If an actuator's rod creeps past its full stroke, a soft stop has to catch it at the front. Design that stop; 400 a year.

It lies round the rod, 30.13 mm across, in an aluminium head. The seat is 40.1 mm across and 1 mm deep; take its floor as datum. Above the seat the head opens to 46 mm diameter for another 3 mm. The motor's hollow rotor ends 5.5 mm from the datum, 41 mm in bore and 45 mm outside; it turns, so the stop must stay clear of it.

The moving part is a steel housing on the rod with a flat front face, 39.2 mm across inside its chamfer and with two flats 36 mm apart. At full stroke that face is 5.5 mm from the datum. Contact should come 1 to 2 mm later. It arrives slowly and without turning, but the motor may then push with 11.1 kN. There is some grease about. Crashes at full speed are not this part's job.

A plain ring does this, cut from hard nitrile strip with a steel-rule die. Nitrile stands grease, and a moulding tool would add cost for no better shape.

The thickness is 4 mm, so contact comes 1.5 mm past the stroke. Until it is squeezed, the ring also lies 1.5 mm clear of the rotor's end. The outside is 40 mm to fit the seat, where the ring is bonded. The bore is 31.5 mm and stays 0.7 mm clear of the rod all round.

The steel face covers about 394 mm² of rubber, so peak thrust gives 11,100 / 394 = 28 MPa. That is why I ask for 90 Shore A. Rubber does not shrink in volume; it has to go somewhere. Only 1 mm of the ring is held in the seat, and the rest can bulge into the wider room round it. How far it squeezes at peak thrust is to be tested, and whether the bulging rubber then stays clear of the rotor.

The part in FreeCAD (millimetres):

```python
"""Bumper."""

import FreeCAD as App
import Part
from FreeCAD import Vector

BUMPER_D, BUMPER_BORE, BUMPER_T = 40, 31.5, 4  # nitrile of 90 Shore A, sunk in the head clear of the rotor

bumper = Part.makeCylinder(BUMPER_D / 2, BUMPER_T).cut(Part.makeCylinder(BUMPER_BORE / 2, BUMPER_T))

result = bumper
Part.show(result)
```
